A pump is anchored by its casing, and its motor hangs out behind. This part props the motor on the floor.
- Motor underside: 46 mm above the floor.
- Two M4 threads in line with the shaft, 39 mm apart and 9.5 mm deep. The screws are M4 × 12 with spring washers, driven from below.
- Two cross ribs on the motor, 10 and 29 mm behind the front thread, rest on the part.
- Cooling fins hang below the motor's underside. The part's top goes between two that run along the shaft, 24.8 mm apart and 6 mm deep. A middle fin, 7 mm deep, ends 9 mm ahead of the front thread.
- Load: up to half the pump's 44 kg, about 220 N.
- The motor is drawn back for service, so the part mustn't be anchored.
- Wet floor; 4,000 a year.

Glass-filled nylon doesn't rust on a wet floor and is stiff enough for 220 N, which is only about 0.4 MPa on the sole.

The body is 46 mm high and widens from 22 mm at the top to 38 mm at the floor, so it stands steadily. Two pockets, one each side of a central web, open toward the pump and keep the walls thin and even. They have 0.6° of draft and 1.5 mm inside corners.

A 3 mm tongue at each end takes a screw. Below the front tongue the body slopes back to a sole 15 mm long, which leaves a screwdriver free access from underneath. With a 3 mm tongue and a washer, the 12 mm screw enters its thread by about 8.5 mm. The motor's ribs bear on the top between the screws.

CAD program (FreeCAD, mm):

```python
"""Motor foot, standing on the floor at z = 0.

x runs away from the pump and starts at the body's rear face, so the front thread is at x = -32.
"""

from math import radians, tan

import FreeCAD as App
import Part
from FreeCAD import Vector

AXIS_HEIGHT = 132
PROP_Z = -86
PROP_TONGUE = 3
PROP_FILLET = 1.5
PROP_DRAFT = 0.6
PROP_SCREWS = (-32, 7)
M4_CLEAR = 4.5


def drafted(points, x, length):
    """A polygon of (y, z) points at x, extruded along x and narrowing with the draft."""
    face = Part.Face(Part.makePolygon([Vector(x, y, z) for y, z in points + points[:1]]))
    end = face.makeOffset2D(-abs(length) * tan(radians(PROP_DRAFT)), 2).Wires[0]
    return Part.makeLoft([face.OuterWire, end.translated(Vector(length, 0, 0))], True, True)


def fillet_at(shape, point):
    """Round the edge that has its middle at the point."""
    edges = [e for e in shape.Edges if e.CenterOfMass.distanceToPoint(point) < 0.01]
    return shape.makeFillet(PROP_FILLET, edges)


height, wall = AXIS_HEIGHT + PROP_Z, 2.5
under, rise = height - PROP_TONGUE, 20 * tan(radians(PROP_DRAFT))

mouth = [(0.8, wall - rise), (16.5, wall - rise), (8.5, 35.7), (8.5, under + rise), (0.8, under + rise)]
pocket = drafted(mouth, -45, 45 - wall)
pocket = pocket.makeFillet(PROP_FILLET, [e for e in pocket.Edges if e.CenterOfMass.x > -44])

prop = drafted([(-19, 0), (19, 0), (19, 2), (11, 36), (11, height + 1), (-11, height + 1), (-11, 36), (-19, 2)], 0, PROP_SCREWS[0] - 7)
tongue = drafted([(-11, under), (11, under), (11, height + 1), (-11, height + 1)], 0, PROP_SCREWS[1] + 7)
prop = fillet_at(prop.fuse(tongue).removeSplitter(), Vector(0, 0, under))
prop = prop.cut(Part.makeBox(70, 50, 5, Vector(-45, -25, height)))
prop = prop.cut(pocket)
prop = prop.cut(pocket.mirror(Vector(0, 0, 0), Vector(0, 1, 0)))

corners = [(-15, 0), (-25, under), (-45, under + rise), (-45, 0), (-15, 0)]
space = Part.Face(Part.makePolygon([Vector(x, -20, z) for x, z in corners])).extrude(Vector(0, 40, 0))
prop = prop.cut(fillet_at(space, Vector(-25, 0, under)))

for x in PROP_SCREWS:
    prop = prop.cut(Part.makeCylinder(M4_CLEAR / 2, 4, Vector(x, 0, height - 4)))

result = prop.removeSplitter()
Part.show(result)
```
